This is the end stop for a hand-steered crane's tiller, one for each side, 120 a year. Measure from the steering axis and the top of the 6 mm steel deck below it. The deck is flat to 72 mm out on either side, then bends down with an outside radius of 20 mm. The tiller is a steel box tube 50 mm wide, with corners of 6 mm radius, whose underside passes 24 mm above the deck and whose top is at 84 mm. Turned 90° to either side, its flank must come to rest against the stop, 68 mm out from the steering axis. A technician may push on the grip with 200 N, 1.04 m from that axis. The crane works outdoors, and the stop will be hit often.

At 68 mm from the axis, the push at the grip becomes 200 × 1,040 / 68 = 3.1 kN. The stop also has to meet a flat flank without digging in, so I use a plain round post welded to the deck.

It is turned from 30 mm S355 bar and is 42 mm high. The tiller's flat flank begins at 30 mm, above its rounded corner, so about 10 mm of the post's height bears on the tube. The force acts about 35 mm above the deck: 3.1 kN × 35 mm = 109 Nm, and on a 30 mm round that is 41 MPa. The reserve is for hard knocks.

A round post needs no alignment when it is welded. Both ends have a 1.5 mm chamfer, which makes room for the weld at the foot and takes the sharp edge off the top.

The foot reaches 68 + 15 = 83 mm out, 11 mm past the start of the deck's bend. Under its outer edge the deck lies 20 − √(20² − 11²) = 3.3 mm lower, so with the chamfer the joint opens to 4.8 mm there. The drawing must call for a root run to fill this gap, before the fillet is laid all round.

The part in CadQuery (millimetres):

```python
"""Steering post, about its own axis; it stands on the deck's top at z = 0."""

import cadquery as cq

POST_D = 30
POST_H = 42

edge = 1.5

result = (
    cq.Workplane("XY")
    .circle(POST_D / 2)
    .extrude(POST_H)
    .faces("<Z or >Z")
    .edges()
    .chamfer(edge)
)
```
